This pin is the lower pivot of the drive in a powered leg. It joins a rocker to two side plates that swing on it by about 12 degrees at every step.

Measured from the middle of the pin:

- The rocker is 17.8 mm wide and sits centrally. The pin must not turn in it.
- The plates' inner faces are at ±23 mm and they are 5 mm thick. Each holds a plain bush of 8 mm bore over its full thickness.
- A retaining clip to DIN 6799, size 7 and 0.9 mm thick, goes just inside each plate and keeps the pin in place.
- Loose spacer rings fill the room between rocker and clips.

The drive pushes or pulls with up to 2,440 N, shared by the plates. Overall length at most 62 mm. Five a year.

Bending decides the steel. Each plate loads the pin with 1,220 N at 25.5 mm from the middle, which is 16.6 mm outside the rocker's face: 20 N m. On a pin of 7.96 mm that is 410 MPa, too much for mild steel, so it is turned from tempered 42CrMo4, which yields at about 900.

The diameter of 7.96 mm gives 0.04 play in the bushes. The same diameter is a press fit in the rocker, whose hole is reamed 0.02 smaller, so the pin needs no step.

It is 56 mm long and ends flush with the plates, which uses all of both bushes but the 0.4 mm beside each end's chamfer: 1,220 / (8 × 4.6) = 33 MPa.

The clip grooves are 7 mm in diameter and start 22 mm from the middle. There the lever is only 3.5 mm, and the stress in the smaller section about 130 MPa. Both ends are chamfered 0.4 mm to enter the press fit.

CAD program (FreeCAD, mm):

```python
"""Pivot pin. Pressed into the rocker; two clips keep it between the side plates."""

import FreeCAD as App
import Part
from FreeCAD import Vector

LEAD_IN = 0.4  # chamfer on bores and shaft ends
RUN = 0.04  # play of a pin in its bush
PIVOT_PIN = 8
E_CLIP_GROOVE = 7
E_CLIP_T = 0.9
E_CLIP_PLAY = 0.05
PLATE_T = 5
PLATE_GAP = 46
PLATE_OUT = PLATE_GAP / 2 + PLATE_T
SIDES = (-1, 1)


def plain_pin(d, length):
    """A pin that runs in bushes of this size, from its middle."""
    pin = Part.makeCylinder((d - RUN) / 2, length, Vector(0, 0, -length / 2))
    return pin.makeChamfer(LEAD_IN, [e for e in pin.Edges if isinstance(e.Curve, Part.Circle)])


E_CLIP_Y, E_CLIP_SLOT = PLATE_GAP / 2 - 2 * E_CLIP_PLAY - E_CLIP_T, E_CLIP_T + E_CLIP_PLAY

pin = plain_pin(PIVOT_PIN, 2 * PLATE_OUT)
for s in SIDES:
    place, out = Vector(0, 0, s * E_CLIP_Y), Vector(0, 0, s)
    ring = Part.makeCylinder(PIVOT_PIN, E_CLIP_SLOT, place, out)
    ring = ring.cut(Part.makeCylinder(E_CLIP_GROOVE / 2, E_CLIP_SLOT, place, out))
    pin = pin.cut(ring)

result = pin
Part.show(result)
```
